You are designing the nodding head of a robot wrist. It holds the last motor and reducer, which turn the tool. Datum: where the tilt axis (y) crosses the tool axis (x, forward).

The tool reducer's flange seats at x = 130: 168 mm body, twelve M8 on 184. Its motor hangs behind it and reaches back to x = −124. It is 120 mm square with cut corners, 132 mm across them, behind a mounting flange 160 mm across at x = 78 to 92.

On the right, the tilt reducer's output meets the head at y = −95: 160 mm spigot, twelve M10 screws on 120. On the left, a hollow 80 mm journal seats at y = 86, with six M6 on 65; the motor's cables come through its 50 mm bore.

The fork round the head leaves y = −104 to +104, but on the left a boss 118 mm across, round the tilt axis, comes in to +97. The throat is 215 mm behind the tilt axis. Tilt torque peaks at 3,060 Nm. Zeroing needs 8 mm gauge seats for both axes. The wrist is hosed down.

The right-hand joint settles the material. At peak torque the twelve M10 screws must hold 3,060 / 0.06 = 51 kN by friction. At 0.12 that means 35 kN of clamping in each. Threads in ductile iron, 18 mm deep, take this without inserts. If the motor's room widened from x = 52, the drill for the two foremost holes would break into it by up to 4 mm, and the reducer's oil could follow the screws. So the room widens only from x = 64, which leaves 2 mm of iron behind the drill's point. Threadlocker on the screws guards against a core that lies off its place.

Sand casting forms a pot that is closed at the back and open at the front. Its 142 to 144 mm room leaves about 5 mm round the motor's corners, and is bored to 165 mm in front for the motor's flange. The walls are 8 to 10 mm, and the back is 12 mm thick at x = −144, well inside the throat.

The front widens to 200 mm for the reducer's screws. The right hub is 176 mm across and ends at y = −101, 3 mm from the fork. The left boss ends at 94, with the same gap. A cored way, about 50 mm across, leads the cables through the journal to the motor. Two reamed 8 mm holes take the zeroing gauges.

The model, in CadQuery:

```python
"""Tilt housing."""

import math
import cadquery as cq


def polar(radius, angle):
    return (radius * math.cos(math.radians(angle)), radius * math.sin(math.radians(angle)))


def ring(pcd, count, start=0.0):
    return [polar(pcd / 2, start + 360 * k / count) for k in range(count)]


STOCK = 3
DRAFT = 1.5
LEAD_IN = 0.8
BEARING_FIT = 0.01  # the journal's seat is so much wider than 80 mm, about H7
PITCH = {6: 1, 8: 1.25, 10: 1.5}
TAP_DRILL = {6: 5, 8: 6.8, 10: 8.5}
REDUCER_5_HUB, REDUCER_5_HOLES = 160, ring(120, 12, 15)
REDUCER_6_BODY, REDUCER_6_FLANGE_TO, REDUCER_6_HOLES = 168, 42, ring(184, 12, 15)
REDUCER_5_Y = -95
REDUCER_6_X = 172
TILT_BEARING_BORE = 80
JOURNAL_Y, JOURNAL_FACE, JOURNAL_BORE, JOURNAL_PCD, TILT_HALF, TILT_HUB_R = 86, 94, 50, 65, 101, 88
JOURNAL_HOLES = ring(JOURNAL_PCD, 6, 30)
TILT_FRONT = REDUCER_6_X - REDUCER_6_FLANGE_TO
TILT_BODY = [(0, -144), (79, -141, 20), (82, 40, 30), (100, 72, 12), (100, TILT_FRONT + STOCK), (0, TILT_FRONT + STOCK)]
TILT_ROOM = [(0, -132), (71, -132, 8), (72, 64, 8), (81, 72, 4), (81, 160), (0, 160)]  # it widens only in front of the tilt reducer's screw holes, so that they stay closed
FLANGE_D = 200
GAUGE_PIN = 8
GAUGE_DEPTH = 10
GAUGE_6_ANGLE = 15
GAUGE_5_Y = -86
GAUGE_6_X = 100

SEAM = polar(1, -83)
ABOUT_X = cq.Plane((0, 0, 0), (0, SEAM[0], SEAM[1]), (1, 0, 0))
ABOUT_Y = cq.Plane((0, 0, 0), (SEAM[0], 0, SEAM[1]), (0, 1, 0))


def front(level):
    return cq.Plane((level, 0, 0), (0, 1, 0), (1, 0, 0))


def hub_side(level):
    return cq.Plane((0, level, 0), (1, 0, 0), (0, -1, 0))


def journal_side(level):
    return cq.Plane((0, level, 0), (1, 0, 0), (0, 1, 0))


def turned(profile, plane):
    """A profile of radii and heights revolved about the normal of a plane."""
    solid = cq.Workplane("XZ").polyline(profile).close().revolve(360, (0, 0), (0, 1))
    return cq.Workplane(obj=solid.val().moved(plane.location))


def cast_round(profile, plane):
    """A revolved casting; the third number of a corner is its radius."""
    sketch = cq.Sketch().polygon([p[:2] for p in profile + profile[:1]])
    for r, z, radius in (p for p in profile if len(p) == 3):
        sketch = sketch.vertices(cq.selectors.NearestToPointSelector((r, z, 0))).fillet(radius).reset()
    solid = cq.Workplane("XZ").placeSketch(sketch).revolve(360, (0, 0), (0, 1))
    return cq.Workplane(obj=solid.val().moved(plane.location))


def boss(r, start, end, draft):
    return turned([(0, start), (r, start), (r - (end - start) * math.tan(math.radians(draft)), end), (0, end)], ABOUT_Y)


def flat(plane, d):
    return cq.Workplane(plane).circle(d / 2).extrude(STOCK + 0.5)


def seat(plane, d, depth):
    r = d / 2
    return turned([(0, -depth), (r, -depth), (r, -LEAD_IN), (r + LEAD_IN + 0.2, 0.2), (0, 0.2)], plane)


def tapped(plane, points, d, depth):
    r, core, deep = d / 2, TAP_DRILL[d] / 2, depth + 2 * PITCH[d]
    profile = [(0, 0.5), (r, 0.5), (r, -depth), (core, -depth), (core, -deep), (0, -deep - 0.364 * core)]
    tool = turned(profile, cq.Plane.XY()).val()
    return cq.Workplane(plane).pushPoints(points).eachpoint(lambda loc: tool.moved(loc), useLocalCoordinates=True)


def reamed(plane, d, depth):
    return cq.Workplane(plane).workplane(offset=0.5).circle(d / 2).extrude(-depth - 0.5)


# skin
part = (
    cast_round(TILT_BODY, ABOUT_X)
    .union(boss(54, 30, JOURNAL_FACE + STOCK, 3))
    .edges(cq.selectors.BoxSelector((-57, 50, -57), (57, 95, 57), boundingbox=True))
    .fillet(8)
    .union(cast_round([(0, -TILT_HALF - STOCK), (TILT_HUB_R, -TILT_HALF - STOCK), (TILT_HUB_R + 1, -70, 14), (60, -30), (0, -30)], ABOUT_Y))
)

# rooms
rooms = cast_round(TILT_ROOM, ABOUT_X).union(boss(JOURNAL_BORE / 2 + 1, 40, TILT_HALF + 30, DRAFT))
part = part.cut(rooms)

# faces, then seats, then holes
part = (
    part.cut(flat(front(TILT_FRONT), 204))
    .cut(flat(hub_side(-TILT_HALF), 180))
    .cut(flat(journal_side(JOURNAL_FACE), 116))
    .cut(cq.Workplane(front(TILT_FRONT + 0.2)).circle(165 / 2).extrude(-62.2))
    .cut(seat(front(TILT_FRONT), REDUCER_6_BODY, 20))
    .cut(seat(hub_side(-TILT_HALF), REDUCER_5_HUB, TILT_HALF + REDUCER_5_Y))
    .cut(seat(journal_side(JOURNAL_FACE), TILT_BEARING_BORE + BEARING_FIT, JOURNAL_FACE - JOURNAL_Y))
    .cut(tapped(front(TILT_FRONT), REDUCER_6_HOLES, 8, 18))
    .cut(tapped(hub_side(REDUCER_5_Y), REDUCER_5_HOLES, 10, 18))
    .cut(tapped(journal_side(JOURNAL_Y), JOURNAL_HOLES, 6, 22 + 2 * PITCH[6]))
)

gauge_5 = cq.Plane((0, GAUGE_5_Y, TILT_HUB_R + 0.5), (1, 0, 0), (0, 0, 1))
gauge_6 = cq.Plane((GAUGE_6_X, *polar(FLANGE_D / 2, 90 + GAUGE_6_ANGLE)), (1, 0, 0), (0, *polar(1, 90 + GAUGE_6_ANGLE)))
for plane in (gauge_5, gauge_6):
    part = part.cut(reamed(plane, GAUGE_PIN, GAUGE_DEPTH))

result = part
```
